- Catches coolant that runs down outside a lathe's chip conveyor, where this leaves the machine bed, and returns it to the tank below.
- Datum: x from the bed's end, y from the casing's front face to the rear, z from its flat underside.
- The steel casing is 315 mm wide and turns upward at x = 589, at 61 degrees.
- Two chip slopes above drip at y = -22 and y = 322.
- The casing's floor drains through 16 slots, 6 x 110 mm: eight columns 20 mm apart about x = 190, in rows centred on y = 92.5 and 222.5. The tank's screen lies under them.
- An open gutter leads to the same screen: x = 0 to 85, y = -70 to 347, rim at z = -14.
- Room: a panel edge at y = -38; a bracket above z = 53.
- Load: only coolant, at most 45 l/min.
- 1,200 a year.

Coolant arrives in two ways, through the casing's slots and down its outside, and both must end over the tank's screen. One folded tray under the casing handles them. It is 2 mm mild steel, cut by laser, welded to the casing's sides and powder coated with them.

The floor lies against the casing's underside and repeats its 16 slots, so that flow drops straight through. Inside, the tray reaches from y = -28 to 338. That is 6 mm beyond the front drip edge and 16 mm beyond the rear one, and leaves a channel along each side of the casing.

These channels run out at the left end, which is open and starts at x = 10, over the gutter. The right end is turned up at x = 651, past the casing's bend, to catch what runs down the incline.

The walls stand 48 mm above the floor, 5 mm under the bracket. The turned-up end leaves a 2 mm gap at each side wall, and at its foot a notch under the wall, 12 mm long and 4 mm high. Both lie in the channels' way and have to be welded shut before coating.

The model, in FreeCAD:

```python
"""Drip tray, in the machine's coordinates: the brief's datum lies at (1345, 150, 282)."""

import FreeCAD as App
import Part
from FreeCAD import Vector
from math import sin, tan

SHEET = 2  # panels; the inside bend radius equals the thickness
BED_X = (-500, 1345)
TROUGH_FLOOR = 282
CASING_Y = (150, 465)
TANK_X = (1385, 2055)


def outline(corners):
    """A closed face through corners (point, radius)."""
    spots, runs = [c[0] for c in corners], []
    for k, (here, radius) in enumerate(corners):
        if not radius:
            runs.append([here])
            continue
        back = (spots[k - 1] - here).normalize()
        ahead = (spots[(k + 1) % len(spots)] - here).normalize()
        half = back.getAngle(ahead) / 2
        middle = (back + ahead).normalize()
        runs.append([
            here + back * (radius / tan(half)),
            here + middle * (radius / sin(half) - radius),
            here + ahead * (radius / tan(half)),
        ])
    edges = []
    for k, run in enumerate(runs):
        edges.append(Part.LineSegment(runs[k - 1][-1], run[0]).toShape())
        if len(run) == 3:
            edges.append(Part.Arc(*run).toShape())
    return Part.Face(Part.Wire(edges))


def folded(path, along):
    """A sheet that lies left of the path, with `along` towards the viewer; the path turns left only."""
    normal = Vector(along).normalize()
    lefts = [normal.cross((b - a).normalize()) for a, b in zip(path, path[1:])]
    inside = [p + (a + b) * (SHEET / (1 + a.dot(b)))
              for p, a, b in zip(path, lefts[:1] + lefts, lefts + lefts[-1:])]
    bends = len(path) - 2
    outer = list(zip(path, [0] + [2 * SHEET] * bends + [0]))
    inner = list(zip(inside, [0] + [SHEET] * bends + [0]))
    return outline(outer + inner[::-1]).extrude(along)


def drain_slots():
    """Let the coolant out over the tank's screen."""
    x, y = TANK_X[0] + 150, sum(CASING_Y) / 2
    return [
        Part.makeBox(6, 110, 3 * SHEET,
                     Vector(x + 20 * (i - 3.5) - 3, y + 130 * (j - 0.5) - 55, TROUGH_FLOOR - 1.5 * SHEET))
        for i in range(8) for j in range(2)
    ]


sole = TROUGH_FLOOR - SHEET
start = BED_X[1] + 10

# The floor with its two side flanges
tray = folded(
    [Vector(start, 120, sole + 50), Vector(start, 120, sole), Vector(start, 490, sole), Vector(start, 490, sole + 50)],
    Vector(1995 - start, 0, 0),
)

# Room for the sloping end
room = Part.Face(Part.makePolygon([
    Vector(1958, 110, sole - 1),
    Vector(2000, 110, sole - 1),
    Vector(2000, 110, sole + 36),
    Vector(1970, 110, sole + 6),
    Vector(1958, 110, sole + 6),
    Vector(1958, 110, sole - 1),
])).extrude(Vector(0, 390, 0))
tray = tray.cut(room)

# The sloping end
end = folded(
    [Vector(1950, 486, sole), Vector(1966, 486, sole), Vector(1996, 486, sole + 30), Vector(1996, 486, sole + 50)],
    Vector(0, 124 - 486, 0),
)
tray = tray.fuse(end).removeSplitter()

result = tray.cut(drain_slots())
Part.show(result)
```
